Above a robot's elbow, a hose conduit runs round a sprung sheave that pays it out. Design the base that carries this gear.

Positions are x to the right and y forward from the elbow's axis:
- Four posts with M8 screws at x = ±45, y = 20 and 180.
- The 34 mm conduit lies at x = -50 and 150. The centre of its bend moves between y = -114 and 142.
- Rail blocks, 88 x 14, centred at x = 50, y = -240 and 241; M5 screws 34 apart across.
- Conduit grip at x = 150, y = 222; M5 screws 49 apart across.
- An arm that reaches forward: M5 screws at x = -73 and -27, y = 214 and 238.
- An M12 sensor at x = 50, y = 146.
- Springs push the front block forward with up to 152 N. The arm swings fast, so weight counts.
- Chips and mist; 300 a year.

The rails need nearly 500 mm of length, but the posts stand only 160 apart, so the rear hangs out by 268 mm. A flat 3 mm sheet would flap: 284 x 3³ / 12 is only 639 mm⁴. Folding up a lip of 36 mm along each side raises that to about 70,000, a hundred times stiffer, and costs two bends.

The lips also fence the conduit. Its bend reaches from x = -67 to 167; the tray is 284 wide outside, which leaves 22 mm to each lip. The length of 498 just holds both rail blocks.

5052 aluminium keeps it light and folds well. All holes are cut flat with the outline, so the two blocks line up without a jig. The screws pass through into lock nuts below, as 3 mm is too thin to thread for M5. It is powder-coated.

The model, in CadQuery:

```python
"""Hose tray."""

import cadquery as cq

CLEARANCE = {3: 3.4, 4: 4.5, 5: 5.5, 6: 6.6, 8: 9, 10: 11, 12: 13.5, 16: 18, 20: 22}

POST_X = (20, 180)
POST_Y = 45
TRAY_THICK = 3
TRAY_BOLTS = [(s * POST_Y, x) for x in POST_X for s in (1, -1)]
CLAMP_SPAN = 49
TRAY_X, TRAY_HIGH, TRAY_SPAN = (-92, 192), 36, (-248, 250)
CONDUIT_OUT, CONDUIT_BACK = 150, -50  # where its two runs lie across the tray
GUIDE_ARM_BOLTS = [(CONDUIT_BACK + x, y) for x in (-23, 23) for y in (214, 238)]
GRIP_BOLTS = [(CONDUIT_OUT + s * CLAMP_SPAN / 2, 222) for s in (1, -1)]
RETURN_X = (CONDUIT_OUT + CONDUIT_BACK) / 2
SHEAVE_Y = -114
SHEAVE_D = 182
ROD_FACES = (-233, 234)
SLIDER_NOSE = SHEAVE_D / 2 + 1
SLIDER_TRAVEL = ROD_FACES[1] - SHEAVE_Y - SLIDER_NOSE
PIN_HEAD_D = 24
ROD_BLOCK_THICK = 14
ROD_BLOCK_BOLTS = [(RETURN_X + x, y + s * ROD_BLOCK_THICK / 2) for y, s in zip(ROD_FACES, (-1, 1)) for x in (17, -17)]
SENSOR_HOLE = (RETURN_X, SHEAVE_Y + SLIDER_TRAVEL - 8 + PIN_HEAD_D / 2)

width = TRAY_X[1] - TRAY_X[0]
length = TRAY_SPAN[1] - TRAY_SPAN[0]
middle = (sum(TRAY_X) / 2, sum(TRAY_SPAN) / 2)

# The inside radius of the bends is one thickness
inside = (
    cq.Workplane("XY", origin=(*middle, TRAY_THICK))
    .box(width - 2 * TRAY_THICK, length + 20, TRAY_HIGH, centered=(True, True, False))
    .edges("|Y and <Z")
    .fillet(TRAY_THICK)
)

tray = (
    cq.Workplane("XY", origin=(*middle, 0))
    .box(width, length, TRAY_HIGH, centered=(True, True, False))
    .edges("|Y and <Z")
    .fillet(2 * TRAY_THICK)
    .cut(inside)
)

# Holes through the floor
tray = (
    tray.copyWorkplane(cq.Workplane("XY", origin=(0, 0, TRAY_THICK)))
    .pushPoints(TRAY_BOLTS)
    .hole(CLEARANCE[8], TRAY_THICK)
    .pushPoints(GRIP_BOLTS + GUIDE_ARM_BOLTS + ROD_BLOCK_BOLTS)
    .hole(CLEARANCE[5], TRAY_THICK)
    .pushPoints([SENSOR_HOLE])
    .hole(12.5, TRAY_THICK)
)

result = tray
```
